We need the bracket that holds down the top of a wheel suspension spring on an indoor robot, 200 a year. Datum: the spring's upright axis and the top of the 4.8 mm steel floor plate.

The spring's upper seat, 31 mm across, pushes up at a height of 94.2 mm. An M6 stud on the axis holds the seat and a rubber stop, and reaches 8.5 mm past the seat. The plate has two 6.6 mm holes, 31 and 51 mm behind the axis, for M6 x 16 screws from below.

The swing arm comes in from the front under the seat. Its tail reaches 18 mm behind the axis and moves up and down, so keep that space free. A tyre turns 19.5 mm to one side of the axis. The worst load is 470 N upward, with the rubber stop home.

The push is on the axis, but the arm fills the space below it and the screws are behind, so the bracket must be a hook: a head over the spring, a web behind the arm and a foot on the plate. That is a flat outline, so I laser cut it from 19.05 mm 6061-T6 plate and only drill and tap it afterwards.

The web starts 22 mm behind the axis, 4 mm clear of the arm's tail. The head is 12.7 mm high. At its root it sees 470 × 22 / (19.05 × 12.7² / 6) = 20 MPa, far below the alloy's yield. The web widens downward, toward the screws.

The load tips the foot about its rear edge and pulls with about 1 kN on the front screw. Both threads are 15 mm deep, for 11 mm of screw. The thickness leaves 6.5 mm of metal on each side of them and about 10 mm to the tyre. Corners have 4 mm radii, which also ease the head's root.

CAD program (CadQuery, mm):

```python
"""Spring bracket. Lies on its side: the spring's axis runs along Y at x = 0, halfway through the thickness, and the foot is on y = 0."""

import cadquery as cq

PLATE_T = 4.76
FLOOR_Z = 70
FLOOR_TOP = FLOOR_Z + PLATE_T
POST_TAP = 15
TYRE_D = 200
AXLE_Z = TYRE_D / 2
SEAT_HIGH = 19
SPRING_L = 44
SEAT_T = 3
SPRING_Z = AXLE_Z + SEAT_HIGH + SEAT_T
BRACKET_H = SPRING_Z + SPRING_L + SEAT_T - FLOOR_TOP  # to the underside of its head
BRACKET_T, BRACKET_HEAD = 19.05, 12.7
BRACKET_NOSE, BRACKET_WEB, BRACKET_BACK, BRACKET_FOOT, BRACKET_SCREWS = 12, 22, 36, 60, (31, 51)  # measured from the spring's axis

top = BRACKET_H + BRACKET_HEAD
side = [
    (-BRACKET_NOSE, BRACKET_H),
    (BRACKET_WEB, BRACKET_H),
    (BRACKET_WEB, 0),
    (BRACKET_FOOT, 0),
    (BRACKET_FOOT, POST_TAP + 10),
    (BRACKET_BACK, top),
    (-BRACKET_NOSE, top),
]
bracket = (
    cq.Workplane("XY")
    .polyline(side)
    .close()
    .extrude(BRACKET_T)
    .edges("|Z")
    .fillet(4)
    .copyWorkplane(cq.Workplane("XZ", origin=(0, 0, BRACKET_T / 2)))
    .pushPoints([(x, 0) for x in BRACKET_SCREWS])
    .cboreHole(2 * 2.5, 2 * 3, POST_TAP, POST_TAP + 3)
    .copyWorkplane(cq.Workplane("ZX", origin=(0, top, BRACKET_T / 2)))
    .pushPoints([(0, 0)])
    .hole(2 * 3, BRACKET_HEAD)
)

result = bracket
```
